- Tips on a post and turns a pushrod's lift into a larger valve opening, in a classroom engine model.
- Datum: pivot axis. Valve side +x.
- Post: a tongue 3 mm thick and 7 mm wide, which ends 3.5 mm above the pivot; below −5 mm it's a 7 mm round. A split pin 1.4 mm thick passes through it.
- Valve stem: 3 mm, tip at x 25, height 9.45 mm, pushing up with 2.6 N. Round it, a 9 mm washer and its split pin reach up to about 7.5 mm.
- Pushrod side: an M4 adjusting screw at x −12.7, whose 9 mm head reaches up to 1.4 mm. It needs a firm thread and a seat for a lock nut on top.
- Swing: 10 degrees in use, 12 if a finger presses the valve.
- 10,000 a year, for left and right posts alike. Should stand out by colour.

The spring's 2.6 N becomes 2.6 x 25 / 12.7 = 5 N at the screw and under 8 N at the pivot. ABS moulded in cream carries that and needs no paint.

A channel about 3.4 mm wide, open below, takes the post's tongue. It runs on toward the nose, so the same core leaves side walls of about 2.6 mm instead of a thick block. The part is symmetrical about its plane of swing, and one mould serves both posts.

The tail stays solid, 8 mm deep, for 8 mm of M4 thread tapped after moulding; its flat top seats the lock nut. The arm arches up to a nose whose underside lies 9.5 mm above the pivot. It clears the washer and rests flat on the stem, with 0.05 mm of play. The 1.5 mm pivot hole is drilled in a jig.

CAD program (OpenSCAD, mm):

```openscad
// Rocker. It pivots about y; the nose is on +x.

$fn = 96;

SEAT_DRAFT = 0.6;
STUD_D = 4;
MODULE = 1.5;
PINION_TEETH = 17;
GEAR_TEETH = 34;
CENTRES = MODULE * (PINION_TEETH + GEAR_TEETH) / 2;
CAM_RISE = 15;  // the camshaft lies 15 degrees above the crank
CAM_Y = -CENTRES * cos(CAM_RISE);
VALVE_X = 27.5;
PUSHROD_X = 35;
VALVE_ARM = 25;
PIVOT_HOLE = 1.5;
ROCKER_W = 8.5;
ROCKER_SLOT = 3.4;
TAIL_LOW = 3;
TAIL_HIGH = 11;
NOSE_LOW = 9.5;
ROCKER_TOP = [[-17.5, TAIL_HIGH], [-8, TAIL_HIGH], [-6, 13], [7, 17], [28, 13.2]];
ROCKER_UNDER = [
    [28, NOSE_LOW], [22, NOSE_LOW], [19, 10.2], [5.5, 7.5],
    [4, -3.5], [-4, -3.5], [-6.5, TAIL_LOW], [-17.5, TAIL_LOW]
];
TAIL_ARM = norm([PUSHROD_X - VALVE_X, CAM_Y]) - VALVE_ARM;

drilled = true;

tail = ROCKER_TOP[0][0];
nose = ROCKER_TOP[len(ROCKER_TOP) - 1][0];

function unit(v) = v / norm(v);

// Points of the arc of radius r that rounds corner p between its neighbours a and b
function corner_arc(a, p, b, r) =
    let (
        u = unit(a - p),
        v = unit(b - p),
        half = acos(u * v) / 2,
        inward = unit(u + v),
        centre = p + inward * r / sin(half),
        middle = atan2(-inward[1], -inward[0]),
        sweep = (180 - 2 * half) * sign(cross(-u, v)),
        steps = ceil(abs(sweep) * $fn / 360)
    )
    [for (i = [0:steps])
        let (angle = middle + sweep * (i / steps - 0.5))
        centre + r * [cos(angle), sin(angle)]];

// The corners at the tail and nose ends stay sharp
module rocker_side(corners, r = 2) {
    n = len(corners);
    polygon([
        for (i = [0:n - 1])
            let (p = corners[i])
            each (p[0] == tail || p[0] == nose)
                ? [p]
                : corner_arc(corners[(i + n - 1) % n], p, corners[(i + 1) % n], r)
    ]);
}

// Extrudes a side view, drawn in x and z, to both sides of the middle plane
module across() {
    rotate([90, 0, 0])
        linear_extrude(height = 2 * ROCKER_W, center = true)
            children();
}

module rocker_channel() {
    length = 30;
    width = ROCKER_SLOT + 0.1;
    height = 20;
    inset = height * tan(SEAT_DRAFT);
    intersection() {
        translate([7.5, 0, -5])
            linear_extrude(height = height,
                           scale = [1 - 2 * inset / length, 1 - 2 * inset / width])
                square([length, width], center = true);
        across()
            polygon([[-8, -5], [23, -5], [23, 11.8], [7.3, 14.4], [-4.3, 10.8], [-8, 4]]);
    }
}

module plan(r = 1.5, height = 25) {
    translate([(tail + nose) / 2, 0, -5])
        hull()
            for (x = [-1, 1], y = [-1, 1])
                translate([x * ((nose - tail) / 2 - r), y * ((ROCKER_W + 0.2) / 2 - r), 0])
                    cylinder(h = height, r1 = r, r2 = r - height * tan(SEAT_DRAFT));
}

module rocker() {
    difference() {
        intersection() {
            plan();
            across() rocker_side(concat(ROCKER_TOP, ROCKER_UNDER));
        }
        rocker_channel();
        if (drilled) {
            across() circle(d = PIVOT_HOLE);
            translate([-TAIL_ARM, 0, 0])
                cylinder(h = 50, d = STUD_D, center = true);
        }
    }
}

rocker();
```
